Design the dust barrier for the front wall of a small outdoor rover's body. The wall is 1 mm sheet with large triangular windows, and the electronics sit right behind it.

Measure from the middle of the wall's four screw holes, in mm. The sheet is 143 long. Its inner face runs from the roof's underside at +27.5, with an inner bend radius of 1, down to a free edge at -26.3. The bottom plate's upper face lies at -27. Frame rails run behind the wall along top and bottom, and leave 0.5 between themselves and the sheet. Four M3 screws pass through wall and barrier into the rails, at ±55.5 along and ±22 in height.

Apart from the screws' clamping it sees no load. We build ten rovers a year, with one of these in each.

Only a film fits between wall and rails, so I use 0.5 mm PET, which fills the gap and lets the screws clamp wall, film and rail solid. It is laser-cut from flat sheet and needs no tool.

The outline is a plain 139 × 53 mm rectangle with 1 mm corners. The top edge ends at +26.5, which is 1 mm below the roof and so clear of the bend. The bottom edge ends at -26.5, covering the wall down to its free edge and staying 0.5 mm above the bottom plate. Each end stops 2 mm short of the sheet's end, so nothing shows there.

Four 3.4 mm holes pass the M3 screws. There are no other openings, and the film is symmetrical, so it can't be fitted the wrong way round.

The model, in CadQuery:

```python
"""Side liner."""

import cadquery as cq

M3_CLEAR = 3.4
BODY_W = 57
HALF = BODY_W / 2
COVER_T = 1
LINER_T, LINER_HALF, LINER_L = 0.5, 26.5, 139
INSIDE = HALF - COVER_T - LINER_T
SCREW_Y = 55.5
RAIL_H = 10
RAIL_Z = INSIDE - RAIL_H / 2

liner = (
    cq.Workplane("XY")
    .rect(LINER_L, 2 * LINER_HALF)
    .extrude(LINER_T)
    .edges("|Z")
    .fillet(1)
)
holes = (
    cq.Workplane("XY")
    .rarray(2 * SCREW_Y, 2 * RAIL_Z, 2, 2)
    .circle(M3_CLEAR / 2)
    .extrude(LINER_T)
)

result = liner.cut(holes)
```
